We need the piece that lets a cable gland breathe and stops water. It lies on a flat polyamide support, which is the datum. The support has an outer land from Ø42 to 45.5, an inner ledge from Ø29.5 to 34.2, and twelve level ribs, 1.2 mm wide, between them. A 28 mm cable passes through the middle.

Above it, the chamber wall is Ø45.9. A 1.8 mm O-ring presses on the piece over the inner ledge, from a groove whose roof is 1.65 mm above the datum; its squeeze must stay between 10 and 30%.

It must pass 40 litres of air an hour at 0.07 bar, and hold back jets and 1 m of water from above, at -25 to +55 °C. Both edges must be tight. We use 100,000 a year.

The open ring between ledge and land, less the ribs, is 410 mm². So the sheet must pass 163 ml/min per cm² at 0.07 bar. Microporous PTFE on a polyamide fleece can be bought for that, with a water entry pressure over 1 bar, ten times the 1 m head. The PTFE faces up to the water. The fleece faces the polyamide support and heat-seals to it at both edges.

I make it a plain ring, Ø45.2 by 29.5. It overlaps the land by 1.6 mm and the ledge by 2.3 mm, and stays off the chamber wall. At 0.3 mm thick it leaves the O-ring 1.35 mm, a squeeze of 25%.

A steel-rule die cuts hole and rim from the roll in one stroke, which keeps them concentric.

CAD program (OpenSCAD, mm):

```openscad
// Membrane.

$fn = 96;

membrane_d = 45.2;
membrane_bore = 29.5;
membrane_t = 0.3;

module membrane() {
    linear_extrude(membrane_t)
        difference() {
            circle(d = membrane_d);
            circle(d = membrane_bore);
        }
}

membrane();
```
